Needed: the fixed inner tube on the rear leg of a flugelhorn's third slide. A moving sleeve runs over it while the horn is played. Heights are from the centre of the slide's bottom bend, with the slide home.

- The sleeve has an 11.5 mm bore, reaches from 0 to 52.5 mm, and moves down 16 mm.
- The bend's straight end stands inside the sleeve up to 2.75 mm and must not be struck.
- Above, a fixed ferrule with an 11.5 mm bore runs from 53 to 81.5 mm. An elbow fills it from the top down to 78.75 mm.
- The air path is 10.5 mm in bore.
- Seals 0.2 bar with grease, slides easily, and resists breath moisture.
- The sleeve comes off for cleaning and must go back on without catching.
- 400 horns a year, one in each.

This tube is held at one end only, so it gets a long root: 25.5 mm soldered inside the ferrule, ending 0.25 mm short of the elbow. Below the ferrule 49.5 mm stands free for the sleeve. The total is 75 mm, and the tip stays 0.75 mm clear of the bend's end when the slide is home.

It is drawn nickel silver, which stands up to moisture and rubbing, ground to 11.45 mm outside. That leaves 0.05 mm on diameter in the sleeve for grease and the same in the ferrule for solder. The bore is 10.5 mm, like the rest of the air path, so the wall is just under 0.5 mm.

Over the last millimetre the outside tapers down by 0.4 mm on diameter, so the sleeve finds its way on after cleaning.

CAD program (CadQuery, mm):

```python
"""Third rear tube, drawn upside down.

z = 0 is the soldered end, 78.5 mm above the centre of the bend; z runs down the horn to the free tip.
"""

import cadquery as cq

WALL, BORE = 0.5, 10.5
SLEEVE_D = 12.5
SLEEVE_BORE = SLEEVE_D - 2 * WALL
PLAY = 0.05
LAP = 3
END_GAP = 0.5
TUBE_D = SLEEVE_BORE - PLAY
LEAD_IN = 0.2  # close fits go in over a broken edge, or over this where the wall is thin or the lap short
PORT_Z = 120
ELBOW_R = 12
SHORT_TOP = PORT_Z - ELBOW_R
THIRD_Z = 26.5


def outline(*points):
    """Half the section of a round piece, from (diameter, height) points."""
    return cq.Workplane("XZ").polyline([(d / 2, z) for d, z in points]).close()


def sliding_face(length):
    """Outline points of an inner tube, with a lead-in at its tip."""
    return (TUBE_D, 0), (TUBE_D, length - 5 * LEAD_IN), (TUBE_D - 2 * LEAD_IN, length)


length = SHORT_TOP - THIRD_Z - 2 * LAP - END_GAP

result = outline((BORE, 0), *sliding_face(length), (BORE, length)).revolve(
    360, (0, 0, 0), (0, 1, 0)
)
```
